A large router's welded bed stands on levelling screws, and this part joins one M20 levelling screw to the foot of a short leg. The leg is a rectangular tube, 160 x 80 mm outside with 5 mm walls, welded on top; the screw stands on its centre line, and 20 mm of height is free between the leg and the underside. With a heavy stone directly above, one leg carries 11 kN. The bed stands indoors on concrete, and 240 are needed a year.

The screw pushes up in the middle while the tube presses down round the edge, so this is a plate in bending across a clear gap of 70 mm. I use all 20 mm of height in S235, which welds to the leg. Even if only an 80 mm strip works, less the 20 mm hole, the stress is 11,000 x 70/4 over 60 x 20²/6, or 48 MPa.

The same thickness gives the M20 thread eight turns, so no nut has to be welded on. The outline follows the tube at 160 x 80 mm with 6 mm corners, and nothing sticks out to trip over. The blank is laser-cut, and the hole is drilled in a jig and tapped.

The model, in CadQuery:

```python
"""Leg sole."""

import cadquery as cq

POST = 160
TUBE_R = 6
SOLE_T = 20  # tapped M20 for the levellers of the site
LEG_D = 80

# A plate with round corners.
result = (
    cq.Workplane("XY")
    .box(POST, LEG_D, SOLE_T, centered=(True, True, False))
    .edges("|Z")
    .fillet(TUBE_R)
    .faces(">Z")
    .workplane(origin=(0, 0, SOLE_T))
    .hole(20)
)
```
